Under each motor of a drone hangs a speed controller that needs a cover and cooling air. Use the motor's axis and the arm's axis as origin; angles count from the arm's outward end.

The upper cover meets yours at z = 0, 95 mm across with a 2 mm wall and a half-round neck, 34.4 mm outside, that follows the 30 mm arm tube to x = -56. Three thread-forming screws, 2.9 x 16 mm with 5.5 mm heads, go up from below at a radius of 39.5 mm. At 0° your part bears on a metal tongue at z = 3. At 130° and 230° it meets the upper cover at z = 9. Each screw needs about 8 mm of hold above z = 9.

The controller reaches a radius of 41.1 mm, but only between 40° and 97°. Toward the screws at 130° and 230° it stops 34.6 mm from the axis, and toward the one at 0° 31.6 mm. Its edge lies between z = -4.1 and z = 5, and its leads hang to z = -17. One pod in eight carries a lamp, 28 mm across with a 6 mm spigot, central underneath. Rain must drain. 1,600 a year, outdoors.

Depth comes from the leads: with the inner floor at z = -18 they just clear it, so the bowl is 20 mm deep with a 2 mm wall. It is moulded in PA6-GF30, drafted to leave the mould in one pull.

The screws are only 16 mm long, so they are sunk in wells and seat at z = 1. That puts 8 mm of thread above z = 9. The bosses round the wells are 9.8 mm across and ribbed to the wall. At z = -4.1 they have narrowed to 9.2 mm, which leaves 0.3 mm to the controller at 130° and 230°. The one at 0° stops at z = 3 under the tongue, and the other two go on to z = 9 as slimmer posts.

Six slots of 16 x 4 mm and a 6 mm centre hole give about 390 mm² for air. The centre hole drains the bowl, or holds the lamp on the pod that has one; there the slots drain it. The floor's edge is rounded to 5 mm. The neck is bored 30.4 mm, easy on the tube.

The model, in CadQuery:

```python
"""Pod bowl."""

import math
import cadquery as cq

SEAT_Z = 9
UNDER_Z = 3
POD_D, POD_BOTTOM, POD_FOOT_D, POD_WALL, POD_OPENING = 95, 20, 79, 2, 71.5
NECK_D, NECK_X, NECK_BORE = 34.4, -56, 30.4
POD_SCREW_R, POD_SCREW_ANGLES, POD_SEAT_Z, POD_VENTS, POD_DRAIN = 39.5, (0, 130, 230), 1, 6, 6
POD_FILLET = 5
DRAFT = 1


def tan(angle):
    return math.tan(math.radians(angle))


def polar(r, angle):
    """The point r along a direction."""
    return r * math.cos(math.radians(angle)), r * math.sin(math.radians(angle))


def pod_half(inset, reach=0):
    """The solid of the pod below the arm's axis, inset from its skin; reach runs its neck on outward."""
    # the skin's arc leaves the rim with 2 degrees of draft and ends at the foot
    c, s = polar(1, 2)
    run = (POD_D - POD_FOOT_D) / 2
    skin_r = (run**2 + POD_BOTTOM**2) / (2 * (run * c - POD_BOTTOM * s))
    center_x, center_z = POD_D / 2 - skin_r * c, skin_r * s

    r = skin_r - inset
    floor = inset - POD_BOTTOM
    start = -math.degrees(math.asin(center_z / r))
    end = -math.degrees(math.asin((center_z + POD_BOTTOM - POD_FILLET) / (skin_r - POD_FILLET)))
    foot_x = center_x + polar(skin_r - POD_FILLET, end)[0]

    def on_skin(angle):
        x, z = polar(r, angle)
        return center_x + x, center_z + z

    half = (
        cq.Workplane("XZ")
        .lineTo(on_skin(start)[0], 0)
        .threePointArc(on_skin((start + end) / 2), on_skin(end))
        .tangentArcPoint((foot_x, floor), relative=False)
        .lineTo(0, floor)
        .close()
        .revolve(360, (0, 0, 0), (0, 1, 0))
    )

    neck = NECK_D / 2 - (NECK_D - NECK_BORE) / 2 * inset / POD_WALL
    half = half.union(
        cq.Workplane("YZ", origin=(-POD_OPENING / 4, 0, 0))
        .moveTo(-neck, 0)
        .threePointArc((0, -neck), (neck, 0))
        .close()
        .extrude(NECK_X + POD_OPENING / 4 - reach)
    )
    if not reach:
        half = half.cut(
            cq.Workplane("XZ")
            .polyline([
                (NECK_X, 0),
                (NECK_X + POD_BOTTOM * tan(2), -POD_BOTTOM),
                (NECK_X - 1, -POD_BOTTOM),
                (NECK_X - 1, 0),
            ])
            .close()
            .extrude(POD_D / 2, both=True)
        )
    return half


POD_SCREWS = [polar(POD_SCREW_R, angle) for angle in POD_SCREW_ANGLES]


def cone(d, z0, z1, at=(0, 0)):
    """A drafted post, d across at z0, that narrows toward z1."""
    narrow = d / 2 - (z1 - z0) * tan(DRAFT)
    return cq.Workplane(obj=cq.Solid.makeCone(d / 2, narrow, z1 - z0, pnt=cq.Vector(*at, z0)))


def pod_boss(d, z0, z1):
    """A screw boss from the shell's floor at z0 to z1, tied to the wall by a rib."""
    rib = (
        cq.Workplane("XY", origin=(POD_SCREW_R + 5, 0, z0))
        .rect(10, d / 2)
        .extrude(z1 - z0, taper=DRAFT)
    )
    return cone(d, z0, z1, (POD_SCREW_R, 0)).union(rib)


bowl = pod_half(0).cut(pod_half(POD_WALL, 5))

boss = pod_boss(9.8, -POD_BOTTOM, 0)
limit = pod_half(POD_WALL / 2)
for angle in POD_SCREW_ANGLES:
    bowl = bowl.union(boss.rotate((0, 0, 0), (0, 0, 1), angle).intersect(limit))

for at, angle in zip(POD_SCREWS, POD_SCREW_ANGLES):  # the first boss ends under the mount's tongue
    bowl = bowl.union(cone(9, 0, UNDER_Z, at))
    if angle:
        bowl = bowl.union(cone(6.4, UNDER_Z, SEAT_Z, at))

# The wells in which the pod's screws are sunk, and the screw holes
for at in POD_SCREWS:
    bowl = bowl.cut(cone(6.8, -POD_BOTTOM - 1, POD_SEAT_Z, at))
    bowl = bowl.cut(cone(3.5, POD_SEAT_Z, SEAT_Z, at))

# cooling air and drain
floor_plane = cq.Workplane("XY", origin=(0, 0, -POD_BOTTOM))
bowl = bowl.cut(floor_plane.circle(POD_DRAIN / 2).extrude(POD_WALL))
bowl = bowl.cut(floor_plane.polarArray(23, 30, 360, POD_VENTS).slot2D(16, 4).extrude(POD_WALL))

result = bowl
```
